Under a router's table, square tubes of 100 x 100 x 8 carry both the table and its vacuum, running between two deep side beams. The part needed closes a tube's end airtight and joins it to the beam. Measured down from the tube's top, the beam's top is at 20 and its side becomes flat only at 44, below a 24 mm corner radius; it stays flat well below the tube. The table plate lies on the tube's top, so nothing may rise above that. Each end carries roughly 0.8 kN, and full vacuum pulls on the closed bore. The yearly need is 480.

Only 56 mm of the tube's height faces the flat of the beam, which is a short joint for a table support. I let the plate hang 30 mm below the tube, so it meets the flat over 86 mm.

It is S235, laser cut and welded to both neighbours. It is 124 wide, which leaves a 12 mm ledge on each side of the tube for an airtight fillet. The top edge is level with the tube, and the weld there must be dressed flat for the table plate. A square edge has no ledge there, so dressing would grind away all of the weld but its shallow root, and the tube could leak. The top edge therefore has a bevel of 5 mm x 45° on the side toward the tube, ground after the laser cutting, so that a weld 5 mm deep is left once it is flat. The same plate serves both ends of the tube, turned round so that its bevel always faces the tube.

Full vacuum on the 84 x 84 bore pulls with about 84² x 0.1 = 700 N, little for an 8 mm plate. The corners are rounded to 6 mm.

The model, in build123d:

```python
"""Plenum cap. z = 0 is the tube's axis, 50 below its top; y runs into the tube, from the middle of the plate's thickness."""

import math
from build123d import *

X, Y, Z = Vector(1, 0, 0), Vector(0, 1, 0), Vector(0, 0, 1)


def about(middle, width):
    """Both ends of a width, or a pair of holes."""
    return (middle - width / 2, middle + width / 2)


BEARER = 100
PLENUM_CAP_T = 8
BEVEL = 5  # at 45 degrees, for the top weld, which is dressed flat


def corners(points, closed):
    """Lines and arcs through points (u, v), or (u, v, radius) at a rounded corner."""
    spots, stops, edges = [Vector(*p[:2]) for p in points], [], []
    for k, (point, spot) in enumerate(zip(points, spots)):
        if len(point) == 2:
            stops.append((spot,))
            continue
        back, ahead = (spots[k - 1] - spot).normalized(), (spots[(k + 1) % len(spots)] - spot).normalized()
        half = math.acos(back.dot(ahead)) / 2
        leg = point[2] / math.tan(half)
        stops.append((spot + back * leg, spot + (back + ahead).normalized() * point[2] * (1 / math.sin(half) - 1), spot + ahead * leg))
    for k, stop in enumerate(stops):
        if len(stop) == 3:
            edges.append(Edge.make_three_point_arc(*stop))
        following = stops[(k + 1) % len(stops)][0]
        if (closed or k + 1 < len(stops)) and (following - stop[-1]).length > 1e-6:
            edges.append(Edge.make_line(stop[-1], following))
    return Wire(edges)


def outline(*points):
    with BuildSketch(mode=Mode.PRIVATE) as sketch:
        add(Face(corners(points, True)))
    return sketch.sketch


def oblong(u, v, radius=0):
    return outline(*[(a, b, radius) if radius else (a, b) for a, b in ((u[0], v[0]), (u[1], v[0]), (u[1], v[1]), (u[0], v[1]))])


def prism(sketch, axis, span, mode=Mode.ADD):
    """Extrudes a sketch along x (drawn in y, z), y (drawn in x, z) or z (drawn in x, y)."""
    plane, way = {"x": (Plane.YZ, X), "y": (Plane.XZ, Y), "z": (Plane.XY, Z)}[axis]
    extrude(sketch.moved(Pos(way * min(span)) * plane.location), max(span) - min(span), dir=way, mode=mode)


with BuildPart() as piece:
    prism(oblong(about(0, BEARER + 24), (-BEARER / 2 - 30, BEARER / 2), 6), "y", about(0, PLENUM_CAP_T))
    face, top = PLENUM_CAP_T / 2, BEARER / 2  # the face toward the tube, and the top edge
    prism(outline((face - BEVEL - 1, top + 1), (face + 1, top - BEVEL - 1), (face + 1, top + 1)), "x", about(0, BEARER + 26), Mode.SUBTRACT)

result = piece.part
```
